The body of a table-top charcoal grill: it surrounds the fire and carries everything else. Datum: middle of its underside, X towards the drive, Y to the back, Z up.

- Legs: M8 studs at X ±225, Y ±340.
- Top frame: underside at Z 215, 30 wide, round an opening of 452 × 692.
- Drive unit, 18 kg, centre about 100 out from the +X wall: M8 bolts at Y ±320, Z 117 and 192.
- Two tray rails along X, 30 wide × 20 high, centred at Y ±329, Z 153.5; fixed at the +X end, they lengthen when hot.
- Two drawer runners along Y, 20 × 20, at X ±180 to ±200, Z 28 to 48; fixed at the front, they lengthen too.
- Ash drawer, 390 wide × 40 high, underside at Z 31, drawn out to the front with 2 play all round.
- 25 mm insulation lies on the floor; the coal tray above reaches 600 °C.
- 300 a year.

One sheet of 1.5 mm stainless 304, laser-cut, with four walls folded up and the corners welded, makes a pan 504 × 744 × 215. Paint would burn, so it stays bare. The walls stand 4 mm inside the frame's outer edge, which leaves a ledge for the weld.

The hot rails decide the less obvious holes. A 505 mm rail that is 300 K hotter than the wall grows 505 × 0.000017 × 300 = 2.6 mm, and would bulge the wall if held at both ends. So the -X wall has windows of 31 × 21 for the rails, and the back wall has windows of 21 × 21 for the runners.

The front opening is 394 × 44, the drawer plus its play. The drive unit pulls each upper bolt with 18 × 9.81 × 100 / 75 / 2 = 118 N. Its 9 mm holes lie near the corners and rails, where the wall is stiff.

The model, in CadQuery:

```python
"""Firebox."""

import cadquery as cq

SHEET = 1.5
BEND, CORNER_GAP = 2 * SHEET, 0.4
M8_HOLE = 9
BOARD = 25  # calcium silicate under the fire
BOX_L = 690
WELL_X, WELL_Y, RIM_W, RIM_H, RIM_R, RIM_Z = 452, BOX_L + 2, 30, 20, 2, 335
AXIS_Z = RIM_Z + 42
FLOOR_Z = 100
WALL_INSET = 4
FIREBOX_X, FIREBOX_Y = (well + 2 * (RIM_W - WALL_INSET) for well in (WELL_X, WELL_Y))
FEET = [(x, y) for x in (-225, 225) for y in (-340, 340)]
TRAY_Y = 616
TRAY_TOP = AXIS_Z - 112
TRAY_PLAY, DRAWER_PLAY = 6, 2  # on each side, room to grow with the heat
RAILS_AT = [(side * ((TRAY_Y + RIM_W) / 2 + TRAY_PLAY), TRAY_TOP - SHEET - RIM_H / 2) for side in (-1, 1)]
DRAWER_X = 390
DRAWER_H = 40
DRAWER_Z = FLOOR_Z + BOARD + 6
RUNNER = 20
RUNNER_T = 3
RUNNER_AT = (DRAWER_X / 2 + DRAWER_PLAY + RUNNER_T, DRAWER_Z - RUNNER_T)
WALL_BOLTS = [(x, y) for x in (-320, 320) for y in (-85, -160)]  # where corners and rails stiffen the wall


def folded(wide, long, height, short):
    """Sheet folded up along Y on both sides. The bends stop before the corners, the walls run on."""
    on_floor = (True, True, False)
    outside = (
        cq.Workplane("XY")
        .box(wide, long - 2 * BEND, height, centered=on_floor)
        .edges("|Y and <Z")
        .fillet(BEND)
    )
    inside = (
        cq.Workplane("XY", origin=(0, 0, SHEET))
        .box(wide - 2 * SHEET, long, height, centered=on_floor)
        .edges("|Y and <Z")
        .fillet(BEND - SHEET)
    )
    wall = (wide - SHEET) / 2
    walls = (
        cq.Workplane("XY", origin=(0, 0, BEND))
        .pushPoints([(-wall, 0), (wall, 0)])
        .box(SHEET, long - 2 * short, height - BEND, centered=on_floor)
    )
    return outside.cut(inside).union(walls)


def pan(x, y, height):
    """Sheet pan with welded corners."""
    ends = folded(y, x, height, SHEET + CORNER_GAP).rotate((0, 0, 0), (0, 0, 1), 90)
    return folded(x, y, height, 0).union(ends)


part = pan(FIREBOX_X, FIREBOX_Y, RIM_Z - RIM_H - FLOOR_Z)
part = part.cut(cq.Workplane("XY").pushPoints(FEET).circle(M8_HOLE / 2).extrude(SHEET))
part = part.cut(
    cq.Workplane("YZ")
    .pushPoints([(y, AXIS_Z - FLOOR_Z + z) for y, z in WALL_BOLTS])
    .circle(M8_HOLE / 2)
    .extrude(FIREBOX_X)
)

# the tray's rails are welded at one end and grow through these windows when hot
part = part.cut(
    cq.Workplane("YZ")
    .pushPoints([(y, z - FLOOR_Z + 0.5) for y, z in RAILS_AT])
    .rect(RIM_W + 1, RIM_H + 1)
    .extrude(-FIREBOX_X)
    .edges("|X")
    .fillet(RIM_R)
)

# and so do the drawer's runners
part = part.cut(
    cq.Workplane("XZ")
    .pushPoints([(side * (RUNNER_AT[0] - RUNNER / 2), RUNNER_AT[1] - FLOOR_Z + RUNNER / 2 + 0.5) for side in (-1, 1)])
    .rect(RUNNER + 1, RUNNER + 1)
    .extrude(-FIREBOX_Y)
)

# opening for the ash drawer
part = part.cut(
    cq.Workplane("XZ")
    .center(0, DRAWER_Z - FLOOR_Z + DRAWER_H / 2)
    .rect(DRAWER_X + 2 * DRAWER_PLAY, DRAWER_H + 2 * DRAWER_PLAY)
    .extrude(FIREBOX_Y)
    .edges("|Y")
    .fillet(1)
)

result = part
```
